A skirt closes a delivery robot underneath and carries its bumpers and charging contacts.

Datum: floor, centre line, drive axle; (x, y) in mm, mirrored left and right.
- Base plate: underside at z = 98, M4 threads at (176, ±104), (0, 228), (0, -228).
- Shells above: inside 444 wide, from y = -252 to 265. The side shells reach down to z = 74 and are screwed up into the base plate at (205, 126) and (205, -110), with screw heads down to z = 93.
- Battery tray: bottom at z = 30.5. Ground clearance: 20 at least.
- Tyres: 165 x 45 at (180, 0), moving 15 up and 9 down.
- Casters: swivels at (112, 176) and (120, -166), sweeping 63 mm round them.
- Charging contacts, 2 thick, under the floor: 4 mm studs at x = 24, y = -184 and -216.
- Bumpers with contact strips are bonded on, front and rear; each strip's lead passes inside at x = 24, z = 68, on the right only.
- Steel stays at x = 50, with faces at y = 257 and -245, take hard blows.
- Cooling air enters from below.
- It comes off for battery changes.
- 3,000 a year.

One tray-shaped moulding can do all of this, so I mould it in black ABS with 3 mm walls. It is tough, bonds well to the bumpers and hides scuffs.

The floor lies at z = 26. It just clears the battery tray, and with the contacts beneath it 24 mm of ground clearance remains. The wall stands at most 4 mm outside the steel stays, so it gives a little and then they take the blow.

Six hollow towers rise from the floor to the base plate. Screws go up inside them, so the skirt drops off from below without disturbing the shells. The towers have 2.5 mm walls and taper by 1.5° to leave the mould.

The tyre openings are 54 x 160 mm, which covers the tyre's travel. The caster openings have a 65 mm radius, close round the swept circle. Two rows of seven slots, 4 mm wide, let in air. The rim is lower along the sides, where the side shells fasten. The two lead holes lie across the mould's draw, so they are drilled afterwards.

CAD program (build123d, mm):

```python
"""Skirt."""

import math
from build123d import *

SIDES = (1, -1)  # right, left
UP, DOWN, AHEAD, BACK = (0, 0, 1), (0, 0, -1), (0, 1, 0), (0, -1, 0)
WALL = 3
WIDEST_Y = 10


def level(z, rear, front, half, full_rear=4.2, full_front=3.4):
    """A level row of the skin. A row is: rear y, rear z, front y, front z, half width, y of the widest line, fullness behind and in front."""
    return (rear, z, front, z, half, WIDEST_Y, full_rear, full_front)


SKIRT = (level(40, -249, 262, 218), level(99, -251, 264, 220))
SKIRT_Z = 26
BASE_Z = 98
WHEEL_X = 180
TYRE_WIDTH = 45
FRONT_CASTER = (112, 176)
REAR_CASTER = (120, -166)
SKIRT_SCREWS = [(s * 176, y) for s in SIDES for y in (-104, 104)] + [(0, s * 228) for s in SIDES]
CONTACT_AT = (24, -200)
CONTACT_STUDS = 32
TAPE_LEAD_X = 24


def tan(degrees):
    return math.tan(math.radians(degrees))


def spot(row, angle):
    """The point of a row at an angle: 0 is its right side, 90 its front."""
    rear_y, rear_z, front_y, front_z, half, widest, full_rear, full_front = row
    c, s = math.cos(math.radians(angle)), math.sin(math.radians(angle))
    n, reach = (full_front, front_y - widest) if s > 0 else (full_rear, widest - rear_y)
    r = (abs(c) ** n + abs(s) ** n) ** (-1 / n)
    y = widest + reach * r * s
    return Vector(half * r * c, y, rear_z + (front_z - rear_z) * (y - rear_y) / (front_y - rear_y))


def ring(point):
    """A closed outline through point(angle), as a front and a rear spline."""
    edges = []
    for start in (0, 180):
        angles = [start + 11.25 * k + 3 * math.sin(k * math.pi / 4) for k in range(17)]
        ends = [(point(a + 0.5) - point(a - 0.5)) * 13.6 for a in (angles[0], angles[-1])]
        edges.append(Edge.make_spline([point(a % 360) for a in angles], ends, parameters=list(range(17)), scale=False))
    return Wire(edges)


def inset(row, by, z):
    """A level row made smaller all round and set at a height."""
    return (row[0] + by, z, row[2] - by, z, row[4] - by, *row[5:])


def stack(*rows, ruled=True):
    return Solid.make_loft([ring(lambda angle: spot(row, angle)) for row in rows], ruled)


def peg(at, along, d, length, draft=0):
    """A pin, boss or hole of diameter d at its start, which narrows by its draft."""
    plane = Plane(at, z_dir=along)
    return Solid.make_cone(d / 2, d / 2 - length * tan(draft), length, plane) if draft else Solid.make_cylinder(d / 2, length, plane)


def outline(corners, plane=Plane.XY, grow=0):
    """A sketch through corners (u, v) or (u, v, radius), grown all round."""
    area = sum(a[0] * b[1] - a[1] * b[0] for a, b in zip(corners, [*corners[1:], corners[0]]))
    with BuildSketch(plane) as sketch:
        Polygon(*[corner[:2] for corner in corners[:: 1 if area > 0 else -1]], align=None)
        for u, v, *radius in corners:
            if radius:
                fillet(sketch.vertices().sort_by_distance((u, v))[0], radius[0])
        if grow:
            offset(amount=grow, kind=Kind.INTERSECTION)
    return sketch.sketch


def across(corners, grow=0, start=-300, end=300):
    """A side view (y, z) drawn out along x."""
    return Solid.extrude(outline(corners, Plane.YZ.offset(start), grow).face(), (end - start, 0, 0))


def skirt_body(wall=0, past=0):
    low, high = SKIRT
    lean = (high[4] - low[4]) / (high[1] - low[1])
    return stack(inset(low, 6 + 0.7 * wall, SKIRT_Z + wall), inset(low, wall, low[1] + 0.2 * wall), inset(high, wall - past * lean, high[1] + past))


def skirt_form(wall):
    """The skirt's outside, with the hollow towers that reach the base plate, or what lies a wall further in."""
    return skirt_body(wall, 10).cut(*[peg((x, y, BASE_Z - WALL + wall), DOWN, 10 + 1.6 * wall, 80, -1.5) for x, y in SKIRT_SCREWS])


def skirt_rim(grow=0):
    """What lies above the skirt's rim, which is lower under the side shells."""
    top, low = BASE_Z - 1, BASE_Z - 12
    view = across([(-400, top), (-150, top), (-135, low), (145, low), (160, top), (400, top), (400, 200), (-400, 200)], grow)
    return view.cut(*[peg((x, y, 80), UP, 26, 21) for x, y in SKIRT_SCREWS])


TAPE_Z = 68
TAPE_LEADS = [(Vector(TAPE_LEAD_X, 263, TAPE_Z), Vector(BACK)), (Vector(TAPE_LEAD_X, -250, TAPE_Z), Vector(AHEAD))]
CASTERS = [(s * x, y) for x, y in (FRONT_CASTER, REAR_CASTER) for s in SIDES]
drilled = True

with BuildPart() as part:
    add(skirt_form(0))
    add([skirt_form(WALL), skirt_rim(), *[peg((x, y, BASE_Z), DOWN, 4.5, WALL) for x, y in SKIRT_SCREWS]], mode=Mode.SUBTRACT)
    with BuildSketch(Plane.XY.offset(SKIRT_Z)):  # openings for wheels, casters and contact studs
        with GridLocations(2 * WHEEL_X, 0, 2, 1):
            RectangleRounded(TYRE_WIDTH + 9, 160, 8)
        with Locations(CASTERS):
            Circle(65)
        with Locations((0, CONTACT_AT[1])), GridLocations(2 * CONTACT_AT[0], CONTACT_STUDS, 2, 2):
            Circle(2.25)
        with Locations((0, -135), (0, 150)), GridLocations(10, 0, 7, 1):  # cooling slots
            SlotOverall(44, 4, rotation=90)
    extrude(amount=WALL, mode=Mode.SUBTRACT)
    if drilled:
        add([peg(at - way, way, 5, 6) for at, way in TAPE_LEADS], mode=Mode.SUBTRACT)

result = part.part
```
